Drives one screw of a model warship through a greased tube. Distances run along the axis from the outboard bearing's after face.
- Three bronze bearings of 3.175 mm bore: the outboard one reaches 9 mm ahead, the middle one lies from 138 to 147 mm ahead, and the inboard one bears from 290 to 296 mm ahead.
- A coupling of the same bore grips from 312 to 324 mm ahead, with its set screw at 318.
- A thrust collar's set screw stands 299.7 mm ahead.
- The propeller hub reaches from 0.2 to 16.2 mm aft, with its set screw at 3.2.
- All set screws are M3, on one side.
- 5,000 rpm both ways; 0.08 N m, and 0.3 N m for a moment.
- Fresh water. Four a year.

Water and bronze bearings call for a smooth, rustproof rod, so I saw this from bright 303 bar, 3.1 mm across, and leave its surface as drawn. That gives 0.075 mm of play in the bearings, room for grease.

At a flat, a round of 2.8 mm is left. At 0.3 N m its torsional stress is 16 × 300 / (π × 2.8³), about 70 N/mm², which the steel carries easily. The longest free span is 143 mm. As a plain pinned span it would whirl at about 17,500 rpm, well above 5,000.

The shaft is 339 mm long. It fills the coupling's grip and ends 1.2 mm inside the hub, so nothing sticks out behind the screw.

Three flats, 0.3 mm deep and 6 mm long, lie under the set screws. The screws then bear on a flat instead of a round, and any burr they raise stays below the surface, so the shaft can still be drawn out through its bearings.

CAD program (CadQuery, mm):

```python
"""Inner shaft."""

import cadquery as cq

SHAFT_D = 3.1
SHAFT_FLAT = 0.3
INNER_TUBE = 283
BUSH_FLANGE = 1
END_PLAY = 0.2
GREASER_L = 12
COLLAR_L = 7
HUB_L = 16
HUB_SCREW_S = 3
MOTOR_S = -389
MOUNT_L = 32
COUPLING_L = 44
COUPLING_GRIP = 12


def flatted(d, z0, z1, flats, depth=SHAFT_FLAT, width=6):
    """A rod with a flat on its +Y side for each set screw."""
    rod = cq.Workplane("XY", origin=(0, 0, z0)).circle(d / 2).extrude(z1 - z0)
    cutters = (
        cq.Workplane("XY")
        .pushPoints([(0, d - depth, z) for z in flats])
        .box(2 * d, d, width)
    )
    return rod.cut(cutters)


def greaser_s(tube):
    return -BUSH_FLANGE - tube - GREASER_L


def collar_s(tube):
    return greaser_s(tube) - END_PLAY - COLLAR_L


COUPLING_S = MOTOR_S + MOUNT_L + 1
INNER_SHAFT = (COUPLING_S + COUPLING_L - COUPLING_GRIP, HUB_L - 1)
INNER_FLATS = (COUPLING_S + COUPLING_L - COUPLING_GRIP / 2, collar_s(INNER_TUBE) + COLLAR_L / 2, END_PLAY + HUB_SCREW_S)

result = flatted(SHAFT_D, *INNER_SHAFT, INNER_FLATS)
```
